This cap closes the rod end of a 50 mm bore air cylinder, and supports and seals its 16 mm rod. The datum is the barrel's step, at the bottom of a 52 H8 seat.

- Outward: retaining ring, inner face at 4.7 mm, leaving 37.9 mm free while it is fitted. The retracted rod's ground face ends at 10.2 mm and its spanner neck starts at 11 mm.
- Inward: the piston's buffer, 23 mm bore, must stop at 3.9 mm. Inside that bore there is 2.6 mm of free depth, or 1.6 mm with the buffer flat. A 4 mm air hole in the bore wall is centred at 3 mm.
- Bought parts to house: a pressed bush 16 × 18 × 8; a rod seal 22 mm across and 3.6 mm long, joined by an 18 mm waist, 1 mm long, to an 18.9 mm wiper; a 49 × 1.5 O-ring.

Proof pressure 15 bar, −20 to +80 °C, 2,000 a year.

Bush, seal and wiper must fit in line between the buffer and the rod's neck. That leaves 14.9 mm, and the cap uses 14.4.

From the inside come an 18 mm bush seat 7 mm deep, a 0.8 mm shoulder to press against, the 22 × 3.6 mm seal groove, a 1 mm ledge and a 19.5 mm mouth 2 mm deep. The bush is 8 mm long, so it stands 1 mm out, inside the buffer's bore. That saves 1 mm of cap and still clears the piston by 0.6 mm with the buffer flat. The ledge backs the seal against pressure, and the deep mouth keeps the wiper on the ground part of the rod.

Outside, the 4.5 mm flange leaves the ring 0.2 mm of play, the 37 mm boss passes the closed ring, and the 46 mm nose leaves a 2 mm gap for air.

The bores must share an axis, so the cap is turned from 6061-T6 bar, then anodised.

The model, in build123d:

```python
"""Front cap 50."""

from math import cos, radians, sin, sqrt
from build123d import *

CAP_PLAY = 0.06  # a cap in its seat
EDGE = 0.3  # chamfer on ends and mouths
GLAND_DEPTH = 1.2
GLAND_WIDTH = 2
FLANGE = 4.5  # between the barrel's step and the retaining ring
AIR_GAP = 2  # round the nose, where the port drilling opens
RING_PLAY = 0.2  # end play of a cap, so that its ring always springs home
RING_GROOVE_BAND = 0.14  # H13 on the groove's width, which is drawn at the middle of it
BOSS_ROOT = 0.5
REAR_BOSS_SUNK = 1  # inside the barrel's rear face
LEDGE_THICKNESS, LEDGE_GAP = 1, 1  # below the mouth; it backs two thirds of the rod seal
SEAL_WIDTH, SEAL_DEPTH = 3.6, 3  # groove of the rod seal
ROD_GAP = 0.25  # where the rod passes the cap
BUSH_WALL, BUSH_LENGTH, BUSH_STOP = 1, 8, 0.8  # a wrapped bush, and the shoulder that it is pressed to
DISC_LENGTH, MAGNET_ROOM, HEAD_LENGTH = 6.5, 4.2, 6.5
PISTON_LENGTH = DISC_LENGTH + MAGNET_ROOM + HEAD_LENGTH
PISTON_GAP = 0.3  # to the bore
BAND_WALL = 1.5
MAGNET_PLAY = 0.3
BUFFER_RECESS, BUFFER_PROUD = 1.6, 1
BEAD_DEPTH = 0.5
SPIGOT_PROUD = 1
ROD_LEAD = 0.5  # radial lead-in for the rod seal, below the neck


class Series:
    """The sizes that follow from a cylinder's own."""

    def __init__(self):
        self.lobe_circle = self.hole_pitch / sqrt(2)
        self.port_heights = (self.port_inset, self.length - self.port_inset)
        self.seat_depth = self.ring_margin + self.ring_thickness + RING_PLAY + FLANGE
        self.ring_groove_width = self.ring_least_width + RING_GROOVE_BAND / 2
        self.flange = self.seat - CAP_PLAY
        self.cap_gland = self.seat - 2 * GLAND_DEPTH
        self.nose = self.bore - 2 * AIR_GAP
        self.boss_top = self.seat_depth + self.boss_proud
        self.rear_boss_top = self.seat_depth - REAR_BOSS_SUNK
        self.bush_seat = self.rod + 2 * BUSH_WALL
        self.bush_depth = BUSH_LENGTH - self.bush_proud
        self.seal_floor = self.mouth_depth + LEDGE_THICKNESS + SEAL_WIDTH
        self.front_cap_length = self.seal_floor + BUSH_STOP + self.bush_depth
        self.ledge = self.rod + 2 * LEDGE_GAP
        self.rod_lead = max(self.rod - 2 * ROD_LEAD, self.neck)
        self.rod_seal_groove = self.rod + 2 * SEAL_DEPTH
        self.piston = self.bore - 2 * PISTON_GAP
        self.band_groove = self.bore - 2 * BAND_WALL
        self.hub = self.magnet_bore - MAGNET_PLAY
        self.bead = self.buffer + 2 * BEAD_DEPTH
        self.spigot_gland = self.spigot + 2 * GLAND_DEPTH
        self.spigot_length = PISTON_LENGTH - 2 * BUFFER_RECESS + self.nut_height + SPIGOT_PROUD
        # Heights above the rear face, with the rod retracted
        self.front_seat_z = self.length - self.seat_depth
        self.front_nose = self.front_cap_length - self.boss_top
        self.piston_z = self.front_seat_z - self.front_nose - self.stroke - BUFFER_PROUD - PISTON_LENGTH
        self.shoulder_z = self.piston_z + PISTON_LENGTH - BUFFER_RECESS
        self.rod_end_z = self.length + self.rod_proud
        self.rod_length = self.rod_end_z - self.shoulder_z
        self.rear_nose = self.piston_z - BUFFER_PROUD - self.seat_depth

    def at(self, z, turned=False):
        """A place on the cylinder's axis, upright or turned over."""
        return Location((*self.centre, z), (180 * turned, 0, 0))

    def at_lobe(self, angle, z):
        return self.at(z) * Location((self.lobe_circle * cos(radians(angle)), self.lobe_circle * sin(radians(angle)), 0))

    def in_channel(self, z):
        """A place on the floor of the channel that carries the switches."""
        return self.at(z) * Location((0, -self.channel_floor, 0))


class Plain(Series):
    """Bore 50, stroke 40, female rod end."""

    centre = (0, 0)
    bore, stroke, length, tube = 50, 40, 84, 65
    hole_pitch, lobe_radius = 50, 7
    hole, counterbore, counterbore_chamfer = 6.6, 10.5, 0.3  # for ISO 4762 M6
    counterbore_depth = 7
    void, void_x, void_y = 6, 29.5, 10.8
    channel_floor = 28.6
    port_face, port_inset, spot_face = 40, 12, 20
    port_name, port_thread, port_pitch, port_core, port_sink = "G1/4", 13.157, 1.337, 11.8, 13.4  # ISO 228
    passage = 4
    seat, ring_groove, ring_least_width, ring_thickness = 52, 55, 2.15, 2  # DIN 472, 52 x 2
    ring_margin, ring_back, ring_lug = 2.3, 4.7, 6.7  # the margin is under the standard's, and bears four times the proof load
    boss, boss_proud, boss_chamfer, mouth = 37, 1.5, 0.8, 19.5  # the ring, closed to go in, leaves 37.9 free
    mouth_depth = 2  # the wiper lies in this recess, and stays below the rod's lead-in when air presses the rod home
    bush_proud = 1  # the rod bush stands out of the cap's nose, inside the buffer
    rod, rod_proud, neck, neck_length, flats = 16, 6.5, 14, 4.5, 13
    rod_thread, rod_pitch, rod_core, rod_sink = 8, 1.25, 6.8, 9  # M8
    rod_thread_depth, rod_drill_depth = 12, 16
    spigot, nut_flats, nut_height, nut_pocket = 10, 16, 8.4, 22  # ISO 4032 M10 x 1
    piston_seal_groove, magnet_bore, magnet_grams = 41, 38, 10
    buffer, buffer_hole = 34, 23
    payload, impact = 70, 0.5  # kg, 60% of the push at 6 bar; J allowed at the end of a stroke, a quarter of what a buffer stores
    switch_heights = (0.8, 55)
    lead_ways = ([(19, 26.5, 48)], [(14.5, 22.5, 42)])  # points of each lead: outward, upward, degrees from upright


A = Plain()
CAP_LAND = (FLANGE - GLAND_WIDTH) / 2


def boss(diameter, z0, z1, mode=Mode.ADD):
    with Locations((0, 0, (z0 + z1) / 2)):
        Cylinder(diameter / 2, abs(z1 - z0), mode=mode)


def recess(diameter, z0, z1):
    boss(diameter, z0, z1, Mode.SUBTRACT)


def rims(part, diameter, *heights):
    """The round edges of one diameter at these heights."""
    circles = part.edges().filter_by(GeomType.CIRCLE)
    return [e for e in circles if abs(2 * e.radius - diameter) < 1e-4 and any(abs(e.arc_center.Z - z) < 1e-4 for z in heights)]


def cap_blank(c, nose_length, top):
    """Flange, O-ring groove, nose and boss. The face that meets the barrel's step is z = 0, and the nose points down."""
    with BuildPart() as part:
        boss(c.flange, 0, FLANGE)
        recess(c.flange, CAP_LAND, CAP_LAND + GLAND_WIDTH)
        boss(c.cap_gland, 0, FLANGE)
        boss(c.nose, -nose_length, 0)
        chamfer(rims(part, c.flange, 0, FLANGE) + rims(part, c.nose, -nose_length), EDGE)
        boss(c.boss, FLANGE, top)
        chamfer(rims(part, c.boss, top), c.boss_chamfer)
        fillet(rims(part, c.boss, FLANGE), BOSS_ROOT)
    return part.part


c = A

seal_z = c.boss_top - c.seal_floor
with BuildPart() as part:
    add(cap_blank(c, c.front_nose, c.boss_top))
    recess(c.rod + 2 * ROD_GAP, -c.front_nose, c.boss_top)
    recess(c.bush_seat, -c.front_nose, c.bush_depth - c.front_nose)
    recess(c.rod_seal_groove, seal_z, seal_z + SEAL_WIDTH)
    recess(c.ledge, seal_z, c.boss_top)
    recess(c.mouth, c.boss_top - c.mouth_depth, c.boss_top)
    chamfer(rims(part, c.bush_seat, -c.front_nose) + rims(part, c.mouth, c.boss_top) + rims(part, c.ledge, c.boss_top - c.mouth_depth), EDGE)

result = part.part
```
